An overhead trolley hangs from a track, and a lighter beam below stops it swaying sideways. Design one half of that beam; the halves are joined at mid-span, which is the datum. The outer end lies in a socket 84 mm square inside, which starts 3,185 mm out and is closed by a plate at 3,413 mm. Two M12 bolts cross the socket horizontally at 3,235 and 3,314 mm, 40 mm above the socket's floor, on which the beam lies, each in a steel sleeve of 20 mm outside diameter. Rollers of 52 mm run along both upright faces, as far as 3,130 mm out and across the joint, and push sideways with up to 350 N. Thin shims may fill the socket. It works indoors, and 24 halves are needed a year.

The rollers need two flat, parallel upright faces, and the load is light, so this is cold-formed S235 square tube, 80 x 80 x 4, sawn to length. It leaves 2 mm a side in the socket for shims, which take up the scatter of welded posts.

Taken as pinned over the 6,370 mm between sockets, 350 N at mid-span gives 350 × 6,370 / 4 = 557 N m. On about 28,000 mm³ that is 20 MPa. Stiffness matters more: with both ends held by their bolts and shims, the middle moves about 2 mm.

The half is 3,410 mm long, 3 mm short of the end plate, so it can be slid in. Two 20 mm holes go through both walls for the sleeves, which keep the bolts from crushing the tube. The inner end is cut square for a butt weld, dressed flush for the rollers.

CAD program (build123d, mm):

```python
"""Guide beam. Half of the lower beam, from mid-span; the halves are butt welded and dressed flush."""

from build123d import *

X, Y, Z = Vector(1, 0, 0), Vector(0, 1, 0), Vector(0, 0, 1)
UNDER_TOP = (Align.CENTER, Align.CENTER, Align.MAX)
SPAN = 7000
POST_W = 150
GUIDE = 80
GUIDE_WALL = 4
CRUSH_D = 20
CORBEL_T = 12
CORBEL_X = POST_W / 2 + CORBEL_T
CORBEL_BOLT_X = (186, 265)
GUIDE_HALF = SPAN / 2 - CORBEL_X - 3


def at(x, y, z, way=Z, across=None):
    """A place whose own z points along way and whose own x along across."""
    return Plane((x, y, z), x_dir=across or (Y if abs(way.X) > 0.9 else X), z_dir=way).location


def drill(places, d, depth=None):
    """Holes right through, or to a depth from each place."""
    with Locations(*places):
        if depth:
            Cylinder(d / 2, depth, align=UNDER_TOP, mode=Mode.SUBTRACT)
        else:
            Hole(d / 2)


def tube_section(w, h, wall, plane=Plane.XY):
    """Cold-formed hollow section, EN 10219: the corners are two walls in radius."""
    with BuildSketch(plane) as sketch:
        RectangleRounded(w, h, 2 * wall)
        RectangleRounded(w - 2 * wall, h - 2 * wall, wall, mode=Mode.SUBTRACT)
    return sketch.sketch


with BuildPart() as beam:
    extrude(tube_section(GUIDE, GUIDE, GUIDE_WALL, Plane.YZ), GUIDE_HALF)
    drill([at(SPAN / 2 - x, 0, 0, Y) for x in CORBEL_BOLT_X], CRUSH_D)

result = beam.part
```
